A worm reducer is bolted to the front plate of a welded beam between two frame walls, 910 mm apart. This part closes the beam's back. Origin: middle between the walls, at mid-height of the beam.

The front plate is 20 mm thick and 410 high. Behind it two ribs, 20 thick and 35 deep, run from wall to wall, centred at z = ±185. Two uprights, 20 thick, stand at y = −253 and −17. Behind the ribs 20 mm are free.

The reducer, centred at y = −135, twists the beam about its length with 2.64 kN m and must hardly move, because gears depend on it. After welding, these are still fitted from behind: four M16 cap screws with 40 mm washers at y = −207.5 and −62.5, z = ±120, and M8 screws with 16 mm washers at y = ±289.5 and ±315.5, z = 62. Sixty a year.

Stiffness in twist decides this part. Front plate and ribs alone are an open section of about 1.3 × 10⁶ mm⁴. With a 12 mm back they enclose 51 by 370 mm, and 4A²/Σ(s/t) gives 26 × 10⁶ mm⁴, some twenty times as much before the holes take their part. The stress is low: 1.7 kN m toward the nearer wall makes about 4 MPa in the back. Mild steel S235 is enough.

The plate is laser cut, 910 by 370 mm. Its long edges end on the middle of the ribs, which leaves 10 mm of rib for the weld bead.

Each M16 screw has a 48 mm hole, so that its 40 mm washer passes. Each pair of M8 screws shares one slot, 22 mm wide and 48 long, for heads, washers and key. The 48 mm holes stay 11 mm clear of the uprights.

The model, in OpenSCAD:

```openscad
/*
Drive back. Washers, screws and their key go in through its holes.

X here is the brief's y, and Y its z. The face on the ribs is at Z = 0, and the thickness runs to the rear along +Z.
*/

$fn = 96;

HALF_W = 475;
WALL_T = 20;
INSIDE = HALF_W - WALL_T;
SECTOR_T = 45;
MESH_ANGLE = -35.5;
PINION_FACE = 50;
TILT_REDUCER_Y = -135;                          // the reducer's middle, from midway between the walls
DRIVE_BACK_T = 12;
DRIVE_RIB_Z = 185;
FOOT_ACCESS_D = 48;
ARM_ACCESS_D = 22;
HOOD_R = 76;
ARM_T = 8;
ARM_SPAN = [-44, 72];
ARM_SCREW_AT = 50;
ARM_SCREW_PITCH = 26;
REDUCER_FEET = [240, 145];
DECK_HALF = 260;
CHEEK_T = 20;
SECTOR_V = DECK_HALF + CHEEK_T;

function polar(radius, angle, centre = [0, 0]) =
    centre + radius * [cos(angle), sin(angle)];

function square_of(width, height, centre = [0, 0]) =
    [for (i = [-1, 1], j = [-1, 1]) centre + [i * width / 2, j * height / 2]];

function turned(point, angle, centre = [0, 0]) =
    polar(point[1], angle + 90, polar(point[0], angle, centre));

DRIVE_BACK_H = 2 * DRIVE_RIB_Z;
PINION_V = SECTOR_V + (SECTOR_T - PINION_FACE) / 2;
HOOD_Y = PINION_V + PINION_FACE / 2;
ARM_MIDDLE = HOOD_R + ARM_T / 2;
ARM_KNEE = turned([ARM_MIDDLE, ARM_SPAN[1]], MESH_ANGLE);
REDUCER_FOOT_HOLES = square_of(REDUCER_FEET[1], REDUCER_FEET[0], [TILT_REDUCER_Y, 0]);

// Round cut-outs in the sketch.
module holes(points, diameter) {
    for (p = points)
        translate(p) circle(d = diameter);
}

module slot(pitch, diameter) {
    hull()
        for (s = [-1, 1])
            translate([s * pitch / 2, 0]) circle(d = diameter);
}

module back() {
    linear_extrude(height = DRIVE_BACK_T)
        difference() {
            square([2 * INSIDE, DRIVE_BACK_H], center = true);
            holes(REDUCER_FOOT_HOLES, FOOT_ACCESS_D);
            for (s = [-1, 1])
                translate([s * HOOD_Y, ARM_KNEE[1] + ARM_SCREW_AT])
                    slot(ARM_SCREW_PITCH, ARM_ACCESS_D);
        }
}

back();
```
